- One lamp for a transceiver port: light from an LED behind the port's metal cage must show on the panel above it.
- Datum: y = 0 at the panel's outer face, distances backward; z = 0 on the board's top; mm.
- The LED sits 76 back and stays under z = 1.2.
- The cage fills the way up to z = 9.8 and 47.6 back.
- Panel hole: 3.3 diameter at z = 14.
- Board: 1.6 thick, with 1.6 holes at 51 and 70 back, in line with the LED.
- A second lamp runs alongside, 10 away.
- The board is slid forward into the panel with the lamp in place.
- Needed: 80,000 a year, four in each router.

The light has to climb over the cage and travel 76 mm, so I use a solid round guide of 2.6 mm in clear polycarbonate, injection moulded. It starts 1.2 mm over the board, just above the LED, turns forward on a 4 mm radius and runs straight to the panel at z = 14. Its underside passes 2.9 mm over the cage.

Nothing can stand on the board under the front 47.6 mm. Both posts are therefore behind the cage, at 51 and 70 mm, and the arm carries itself from there to the panel. Its own weight bends it by less than 0.05 mm, so the tip stands free in the panel hole, with 0.35 mm all round; the hole only stops it when it is pushed aside. The front post, 2.2 mm thick, clears the cage by 2.3 mm.

Pegs of 1.5 mm go through the board and are heat-staked below, which needs no screws or glue. A finished head, 2.3 mm wide, would be 0.7 mm too big for the 1.6 mm holes, so each peg is moulded straight and 3.95 mm long. The 2.35 mm that stands out below the board has the volume of a head 2.3 mm wide and 1 mm high. A 0.6 mm chamfer leads the long, slightly springy arm into its hole.

CAD program (OpenSCAD, mm):

```openscad
// Port light pipe.

$fn = 96;

PCB = 1.6;
PIPE_D = 2.6;
PIPE_LEAD_IN = 0.6;
PEG_D = 1.5;
PEG_HEAD = 2.3;
PEG_HEAD_H = 1;
PEG_L = PCB + PEG_HEAD_H * pow(PEG_HEAD / PEG_D, 2); // the end below the board has the head's volume
PORT_ARM = [76, 14];
PORT_POSTS = [51, 70];
BEND_R = 4;

back = PORT_ARM[0];
height = PORT_ARM[1];
posts = [for (y = PORT_POSTS) [0, -y]];

eps = 0.01;

module pipe() {
    r = PIPE_D / 2;
    run = back - BEND_R + eps;

    translate([0, -back, 1.2])
        cylinder(h = height - BEND_R - 1.2 + eps, r = r);

    translate([0, -back + BEND_R, height - BEND_R])
        rotate([90, 0, -90])
            rotate_extrude(angle = 90)
                translate([BEND_R, 0])
                    circle(r = r);

    translate([0, 0, height])
        rotate([90, 0, 0])
            rotate_extrude()
                polygon([
                    [0, 0],
                    [r - PIPE_LEAD_IN, 0],
                    [r, PIPE_LEAD_IN],
                    [r, run],
                    [0, run]
                ]);
}

module pillars() {
    for (p = posts)
        translate(p)
            cylinder(h = height, r = 1.1);
}

// pegs as moulded, straight to pass the board; their ends are then heat-staked into heads
module pegs() {
    for (p = posts)
        translate([p[0], p[1], -PEG_L])
            cylinder(h = PEG_L + eps, d = PEG_D);
}

union() {
    pipe();
    pillars();
    pegs();
}
```
